Under a robot's runner arm, a small air gripper has to hang 68 mm lower than the arm's adapter plate to reach its runner. Design the piece between them, 400 a year. Below it sits a compact cylinder, 35.5 mm square and 47 mm long, which pushes the jaws shut with up to 250 N at 8 bar, and under that the jaw housing. Four M4 x 60 screws on a 22 mm square, centred on the cylinder's axis, must pass from this piece through the cylinder and reach 7 mm into the housing's threads. From above, two M6 screws come through the adapter, 11 mm to either side of the axis on a line parallel to a side of the square, and enter by 12.5 mm. The gripper and a 1 kg runner are accelerated at 8 m/s² in any direction. The piece is joined to the gripper on the bench, before the adapter goes on.

The loads are small: some tens of newtons from the moving masses, and the cylinder's push of 250 N, which is 63 N for each M4 screw. So the screws shape this piece. It is a block of 6061, 36 mm square to match the cylinder, milled from bar and anodised.

A 60 mm screw that has to cross a 47 mm cylinder and hold 7 mm of thread leaves 6 mm for the column. So each M4 head sits on a floor 6 mm thick, at the bottom of an 8 mm counterbore that runs the remaining 62 mm to the top. Screws through the full height would have to be twice as long. The price is four deep holes, and a long key that must go in before the adapter covers them.

The two M6 threads lie midway between neighbouring counterbores, where 4 mm of metal remains on each side. They are 16 mm deep for 12.5 mm of screw. A thin-walled tube would be lighter, but would have no metal for these threads.

The part in build123d (millimetres):

```python
"""Gripper column. The origin lies on the cylinder's axis, at the cylinder's lower end, where the jaw housing begins; z points up, and the column stands from z = 47 to z = 115."""

import math
from dataclasses import dataclass
from build123d import *

Z = Vector(0, 0, 1)
HERE = Location()


def facing(at, out, x=None):
    """The place at a point, with its z along out."""
    return Plane(origin=at, z_dir=out, x_dir=x).location


PITCH = {3: 0.5, 4: 0.7, 5: 0.8, 6: 1, 8: 1.25, 10: 1.5, 12: 1.75}
CLEARANCE = {3: 3.4, 4: 4.5, 5: 5.5, 6: 6.6, 8: 9, 10: 11, 12: 13.5}
COUNTERBORE = {3: 6, 4: 8, 5: 10, 6: 11, 8: 14}
CAP = "ISO4762"


@dataclass
class Screws:
    """A pattern of like screws. Their heads bear at the points and face out; the thread begins one grip further in."""

    kind: str
    d: int
    length: int
    grip: float
    out: Vector
    points: list

    def seats(self, place=HERE):
        return [place * facing(point, self.out) for point in self.points]

    def nut_seats(self, *places, wall=0):
        """Where nuts stand, behind the grip and a further wall."""
        return [seat * Pos(0, 0, -self.grip - wall) * Rot(180, 0, 0) for place in places or [HERE] for seat in self.seats(place)]


def grid(xs, ys, zs):
    return [(x, y, z) for x in xs for y in ys for z in zs]


def both(size, middle=0):
    return middle - size, middle + size


@dataclass
class Cylinder21287:
    """A compact air cylinder with the faces of ISO 21287."""

    bore: int
    stroke: int
    width: float
    length: int
    holes: float
    through: float
    rod: int
    nose: int
    rod_thread: int
    port: float
    port_z: float
    reeds: tuple  # where its reed switches sit, from the back


GRIP_CYLINDER = Cylinder21287(20, 10, 35.5, 47, 22, 4.2, 10, 6, 6, 5, 6, (25,))
COLUMN_W, COLUMN_L = 36, 68
GRIP_BOLTS = Screws(CAP, 4, 60, GRIP_CYLINDER.length + 6, Z, grid(both(GRIP_CYLINDER.holes / 2), both(GRIP_CYLINDER.holes / 2), [GRIP_CYLINDER.length + 6]))
COLUMN_SCREWS = Screws(CAP, 6, 16, 3.5, Z, grid(both(11), [0], [GRIP_CYLINDER.length + COLUMN_L + 3.5]))


def outline(*corners):
    """A sketch through corners (x, y), rounded where a third number gives a radius."""
    with BuildSketch() as sketch:
        Polygon(*[corner[:2] for corner in corners], align=None)
        for x, y, radius in (corner for corner in corners if len(corner) == 3):
            fillet(sketch.vertices().sort_by_distance((x, y, 0))[0], radius)
    return sketch.sketch


def rectangle(x0, x1, y0, y1, radius=0):
    return outline(*[(x, y, radius)[: 2 + bool(radius)] for x, y in ((x0, y0), (x1, y0), (x1, y1), (x0, y1))])


def slab(plane, sketch, thickness, mode=Mode.ADD):
    extrude(plane * sketch, amount=abs(thickness), dir=plane.z_dir * math.copysign(1, thickness), mode=mode)


def boss(d, z0, z1, *places, mode=Mode.ADD):
    with Locations(*[place * Pos(0, 0, (z0 + z1) / 2) for place in places or [HERE]]):
        Cylinder(d / 2, abs(z1 - z0), mode=mode)


def bore(d, z0, z1, *places):
    boss(d, z0, z1, *places, mode=Mode.SUBTRACT)


def clearance_holes(screws, *places, sink=0):
    seats = [seat for place in places or [HERE] for seat in screws.seats(place)]
    bore(CLEARANCE[screws.d], -screws.grip, 0, *seats)
    if sink:
        bore(COUNTERBORE[screws.d], 0, sink, *seats)


def tapped_holes(screws, *places, depth=None):
    """Blind holes go three pitches past the screw's tip."""
    depth = depth or math.ceil(screws.length - screws.grip + 3 * PITCH[screws.d])
    bore(screws.d, -screws.grip - depth, -screws.grip, *[seat for place in places or [HERE] for seat in screws.seats(place)])


with BuildPart() as column:
    slab(Plane.XY.offset(GRIP_CYLINDER.length), rectangle(*both(COLUMN_W / 2), *both(COLUMN_W / 2), 3), COLUMN_L)
    clearance_holes(GRIP_BOLTS, sink=COLUMN_L)
    tapped_holes(COLUMN_SCREWS)

result = column.part
```
